Syringes leak over the flat deck of a bench pump, and this part must keep the liquid out of the deck's seams and off the screen in front. Take mid-width, the deck's front ridge and its top face as zero: the seams run at x ±111 and y 62, the case ends at x ±113 and y 64, and two blocks stand on the part from y 1 to 63.5, with their inner faces at x -81 and 76. M4 screws pass at x -96.5 and 86.5, y 10.5 and 56, a belt needs an opening from x -105.2 to -91 and y 20 to 48, and between the blocks a slide, carried by them, passes 3 mm above their feet from y 2 back; 1,500 a year, wiped with ethanol.

A thin roof over all the seams does the job, provided that its front edge stands up, its rear edge hangs down and its openings are sealed. I use 304 stainless, which stands wet wiping, cut by laser and folded.

The slide sets the thickness. A folded hem, bent at a radius of one thickness, rises three thicknesses above the sheet that the blocks stand on: 2.4 mm in 0.8 mm sheet, which passes under the slide with 0.6 mm to spare. In 1 mm sheet it would rise 3 mm and rub on it. The hem also leaves no cut edge facing the user. It stops 0.2 mm short of each block, and sealant fills those ends.

At the rear the sheet turns down outside the back wall, with a 0.8 mm gap, and ends 7 mm below the deck, so liquid drips off behind the case. The sheet is 225 mm wide: it covers the side seams, except at the ridge's corners, which sealant fills, yet stays inside the case's sides.

The four screw holes and the belt's opening pierce this roof under the blocks, and liquid creeps in between a block's foot and the sheet. Silicone sealant therefore beds the sheet round each of them, on the deck below and under the blocks above.

CAD program (CadQuery, mm):

```python
"""Spill dam. It roofs the deck's seams: a hem keeps spills off the screen, and a skirt sheds them outside the rear wall."""

import math

import cadquery as cq

WIDTH = 226
REAR = 64
DAM_T, DAM_HALF, HEM, HEM_GAP, SKIRT = 0.8, WIDTH / 2 - 0.5, 4, 0.2, 7
FRONT = 1
LEFT = -81
RIGHT = 76
LEFT_BOLT = -15.5
RIGHT_BOLT = 10.5
BOLTS = (10.5, 56)
BOLT_HOLE = 4.5
BOLT_PLACES = [(x, y) for x in (LEFT + LEFT_BOLT, RIGHT + RIGHT_BOLT) for y in BOLTS]
SCREW_Y = 34
BELT_SLOT = (-105.2, -91, 28)

t = DAM_T
bend = FRONT + 2 * t
diagonal = math.sqrt(0.5)


def dam_floor():
    """The belt and the blocks' screws pass through deck and dam."""
    belt = (
        cq.Workplane("XY")
        .center((BELT_SLOT[0] + BELT_SLOT[1]) / 2, SCREW_Y)
        .rect(BELT_SLOT[1] - BELT_SLOT[0], BELT_SLOT[2])
        .extrude(t)
        .edges("|Z")
        .fillet(3)
    )
    return (
        cq.Workplane("XY")
        .moveTo(0, (bend + REAR) / 2)
        .rect(2 * DAM_HALF, REAR - bend)
        .pushPoints(BOLT_PLACES)
        .circle(BOLT_HOLE / 2)
        .extrude(t)
        .cut(belt)
    )


hem = (
    cq.Workplane("YZ")
    .workplane(offset=LEFT + HEM_GAP)
    .moveTo(bend, 0)
    .threePointArc((FRONT, 2 * t), (bend, 4 * t))
    .lineTo(bend + HEM, 4 * t)
    .lineTo(bend + HEM, 3 * t)
    .lineTo(bend, 3 * t)
    .threePointArc((FRONT + t, 2 * t), (bend, t))
    .close()
    .extrude(RIGHT - LEFT - 2 * HEM_GAP)
)

skirt = (
    cq.Workplane("YZ")
    .moveTo(REAR, t)
    .threePointArc(
        (REAR + 2 * t * diagonal, -t + 2 * t * diagonal), (REAR + 2 * t, -t)
    )
    .lineTo(REAR + 2 * t, -SKIRT)
    .lineTo(REAR + t, -SKIRT)
    .lineTo(REAR + t, -t)
    .threePointArc((REAR + t * diagonal, -t + t * diagonal), (REAR, 0))
    .close()
    .extrude(DAM_HALF, both=True)
)

result = dam_floor().union(hem).union(skirt)
```
